- Stationary frame of a drone's outrunner motor: holds bearings and stator, and bolts to the motor pod.
- Heights are from the pod's face.
- Bearings: 6201 (32 x 10) from 3 to 13; 6001 (28 x 8) from 41 to 49. Both go in from below.
- Stator: bore 34, outside 96, from 24 to 48, bonded; windings reach 3.5 mm further at each end.
- Rotor: magnet ring Ø104 outside, from 21.5 upward; over the tower's edge the bell comes down to 54, and in the middle its boss, Ø17, reaches through the tower's top to the upper bearing's inner ring at 49.
- Pod: four M4 screws from below at (±15, ±40); a round boss Ø31.6, 2.7 high, on the axis; a 17 mm grommet for the phase leads, 36 mm off the axis.
- Loads: 200 N upward through the shaft, 7 N m of torque.
- Cooling air must enter and rain must leave. Yearly: 4,000.

Four thousand a year, with vents, bosses and a tall tower, suits die casting in A380. Stock is left on the foot, bearing seats and stator seat. The foot and both bearing seats are turned in one chucking, so they share an axis.

The upper bearing has to pass the lower seat, so the bore steps from 31.98 mm through 28.4 mm to 27.98 mm. Each bearing stops on a shoulder above it. The shaft pulls upward, and the shoulders take that thrust. The open end of the lower seat also centres the base on the pod's boss.

Outside, the tower is about 40 mm thick round the lower bearing and 34 mm above it. The step at 24 mm sets the stator's height. The tower ends at 52 mm, under the bell.

The cup is 104 mm across, with a 4 mm floor and a rim 20 mm high. Eight vents, 17 mm wide, cut through rim and floor edge, so water runs out where air comes in. There is only one phase hole, at x = -36, and the grommet fills it. A second one opposite, at x = 36, would be closed from below by the pod's face and hold water 4 mm deep, about 0.9 ml, so the floor is left whole there.

The model, in FreeCAD:

```python
"""Motor base. A cup round the bearing tower; with stock, as it leaves the die. The pod's face is at z = 34, so heights here are 34 more than those from that face."""

import math
import FreeCAD as App
import Part
from FreeCAD import Vector

POD_TOP = 34
MOTOR_SCREWS = [(x, y) for x in (-15, 15) for y in (-40, 40)]
PHASE_X = -36
PHASE_HOLE = 17
MOTOR_D = 104
STATOR_Z = (58, 82)
TOWER_D = 34
TOWER_TOP = 86
BASE_RIM = 54
BEARING = (12, 28, 8)
LOW_BEARING = (12, 32, 10)
BEARING_Z = (37, 75)
BASE_VENTS, BASE_VENT = 8, (47, 17, 12)  # air enters and water leaves here: from this radius, width, height


def tan(degrees):
    return math.tan(math.radians(degrees))


def oblong(x0, x1, y0, y1, z, r, inset=0):
    """A rectangular wire at z with corners of radius r, then moved inward by inset."""
    corners = [(x1 - r, y1 - r), (x0 + r, y1 - r), (x0 + r, y0 + r), (x1 - r, y0 + r)]
    arcs = [Part.makeCircle(r - inset, Vector(x, y, z), Vector(0, 0, 1), 90 * k, 90 * k + 90)
            for k, (x, y) in enumerate(corners)]
    edges = []
    for k, arc in enumerate(arcs):
        edges += [Part.makeLine(arcs[k - 1].Vertexes[-1].Point, arc.Vertexes[0].Point), arc]
    return Part.Wire(edges)


def drafted(x0, x1, y0, y1, z0, z1, draft, r):
    """A prism over the oblong at z0, which narrows toward z1."""
    inset = abs(z1 - z0) * tan(draft)
    return Part.makeLoft([oblong(x0, x1, y0, y1, z0, r), oblong(x0, x1, y0, y1, z1, r, inset)], True, True)


def turned(*profile):
    """The profile (radius, z) revolved about z."""
    points = [Vector(x, 0, z) for x, z in profile]
    face = Part.Face(Part.makePolygon(points + points[:1]))
    return face.revolve(Vector(0, 0, 0), Vector(0, 0, 1), 360)


def post(d, z0, z1, draft=0, at=(0, 0)):
    """A round post or hole of diameter d at z0, which narrows toward z1."""
    height = abs(z1 - z0)
    base, axis = Vector(*at, z0), Vector(0, 0, 1 if z1 > z0 else -1)
    if not draft:
        return Part.makeCylinder(d / 2, height, base, axis)
    return Part.makeCone(d / 2, d / 2 - height * tan(draft), height, base, axis)


BASE_FLOOR, TOWER_HOLE = POD_TOP + 4, 24
BEARING_SEATS, BORE_RELIEF = (LOW_BEARING[1] - 0.02, BEARING[1] - 0.02), BEARING[1] + 0.4  # N7; the upper bearing passes freely to its seat
SHOULDERS = (BEARING_Z[0] + LOW_BEARING[2], BEARING_Z[1] + BEARING[2])


def tower_bore():
    """Diameter and z, from the foot upward."""
    (low, high), lead = BEARING_SEATS, BEARING_Z[1] - 1
    return [(low + 1, POD_TOP), (low, POD_TOP + 0.8), (low, SHOULDERS[0]), (BORE_RELIEF, SHOULDERS[0]), (BORE_RELIEF, lead), (high, lead + 0.8), (high, SHOULDERS[1])]


def base_vents():
    start, width, height = BASE_VENT
    vent = drafted(start, MOTOR_D / 2 + 4, -width / 2, width / 2, POD_TOP - 1, POD_TOP + height, 5, r=2)
    return [vent.rotated(Vector(0, 0, 0), Vector(0, 0, 1), 360 * k / BASE_VENTS) for k in range(BASE_VENTS)]


stock = 0

r, tower, (low, high), lean = MOTOR_D / 2, TOWER_D / 2 + stock, [d / 2 - stock for d in BEARING_SEATS], 1.4 * stock
cored = [(low, POD_TOP - stock), (low - lean, SHOULDERS[0] - stock), (high, SHOULDERS[0] - stock), (high - 2 * lean, SHOULDERS[1] - stock)]
bore = cored if stock else [(d / 2, z) for d, z in tower_bore()]

base = turned((r - 0.6, POD_TOP - stock), (r, BASE_RIM), (r - 2.2, BASE_RIM), (r - 3.1, BASE_FLOOR), (20.2, BASE_FLOOR), (19.4, STATOR_Z[0]),
              (tower + lean, STATOR_Z[0]), (tower, TOWER_TOP), (TOWER_HOLE / 2 - 0.1, TOWER_TOP), (TOWER_HOLE / 2, SHOULDERS[1] - stock), *reversed(bore))
base = base.multiFuse([post(9, BASE_FLOOR, POD_TOP + 11, 2, q) for q in MOTOR_SCREWS]).removeSplitter()
base = base.cut(post(PHASE_HOLE + 0.2, BASE_FLOOR + 1, POD_TOP - 2, 2, (PHASE_X, 0)))  # only one: the pod's face would close a second from below, and water would stand in it
base = base.cut(base_vents())
if not stock:
    base = base.cut([post(4, POD_TOP, POD_TOP + 12, 0, q) for q in MOTOR_SCREWS])

result = base.removeSplitter()
Part.show(result)
```
